Your part is the single sheet of a servo motor's stator core. 300 of them make a stack 105 mm long, so we need 900,000 a year.

The stack sits in an aluminium frame with a 72 mm bore, toleranced −0.03 to 0. The bore has a keyway 4.3 mm wide that reaches 38 mm from the axis. The frame runs up to 80 K above room temperature, and the stack must neither turn nor loosen its centring more than it has to. The peak torque is 9 N m.

Inside turns an eight-pole magnet rotor, 40.1 mm across, at up to 4,500 rpm. The winding has twelve coils, each of 25 turns of 0.9 mm wire round a tooth of its own, laid by a needle from inside the bore. Slot insulation is 0.25 mm thick.

Eight poles at 4,500 rpm give 300 Hz, so the sheet is 0.35 mm M270-35A to limit iron loss. At 900,000 a year it comes from a progressive die.

The 41 mm bore leaves an air gap of 0.45 mm. Twelve teeth, 6 mm wide, carry the coils. The yoke is 3.4 mm at its thinnest, a little over half a tooth, which suits the part of a tooth's flux that it carries. The slots hold 2 × 25 × 0.636 = 32 mm² of copper in about 80 mm², which leaves space for insulation and the needle. The needle enters by a 2 mm mouth.

The rim is 72.09 mm, for a shrink fit. Heat takes 72 × 11e-6 × 80 = 0.063 mm of that grip, so a tab 4 mm wide enters the frame's keyway and holds the torque. It stands behind a tooth, where the yoke is not weakened by a slot.

CAD program (build123d, mm):

```python
"""Stator lamination."""

import math
from build123d import *

SHEET = 0.35
STATOR_D, STATOR_BORE, SHRINK_FIT = 72, 41, 0.09
STATOR_TAB = (4, 1.5)
STATOR_KEY_ANGLE = 30
TEETH, TOOTH_W, SHOE_R, YOKE_R, SLOT_MOUTH, SLOT_CORNER = 12, 6, 21.9, 31.5, 2, 0.5
HALF_SLOT = 180 / TEETH


def tan(degrees):
    return math.tan(math.radians(degrees))


def polar(r, angle):
    return r * math.cos(math.radians(angle)), r * math.sin(math.radians(angle))


def keyed_circle(d, key):
    """A circle with the stator's tab or its keyway, (width, height over the stator's rim)."""
    with BuildSketch() as sketch:
        Circle(d / 2)
        with Locations(polar(STATOR_D / 2 + key[1] - 3, STATOR_KEY_ANGLE)):
            RectangleRounded(6, key[0], 0.5, rotation=STATOR_KEY_ANGLE)
    return sketch.sketch


def beside_tooth(along, across):
    """A point given along and across a tooth, seen from the slot next to it, which lies on X."""
    return polar(math.hypot(along, across), math.degrees(math.atan2(across, along)) - HALF_SLOT)


def slot_corners():
    """A slot on X, counter-clockwise from its mouth: (x, y, corner radius)."""
    mouth = SHOE_R * tan(HALF_SLOT) - SLOT_MOUTH / 2 / math.cos(math.radians(HALF_SLOT))
    side = [(STATOR_BORE / 2 - 1, -SLOT_MOUTH / 2, 0), (*beside_tooth(SHOE_R, mouth), 0),
            (*beside_tooth(SHOE_R, TOOTH_W / 2), SLOT_CORNER), (*beside_tooth(YOKE_R, TOOTH_W / 2), SLOT_CORNER)]
    return [*side, (*beside_tooth(YOKE_R, YOKE_R * tan(HALF_SLOT)), 0), *[(x, -y, r) for x, y, r in side[::-1]]]


def toothed_ring(rim):
    with BuildSketch() as slot:
        Polygon(*[c[:2] for c in slot_corners()], align=None)
        fillet([v for v in slot.vertices() if abs(v.Y) > 2 * SLOT_MOUTH / 2], SLOT_CORNER)
    with BuildSketch() as sketch:
        add(rim)
        Circle(STATOR_BORE / 2, mode=Mode.SUBTRACT)
        with PolarLocations(0, TEETH, start_angle=HALF_SLOT):
            add(slot.sketch, mode=Mode.SUBTRACT)
    return sketch.sketch


with BuildPart() as part:
    extrude(toothed_ring(keyed_circle(STATOR_D + SHRINK_FIT, STATOR_TAB)), SHEET)

result = part.part
```
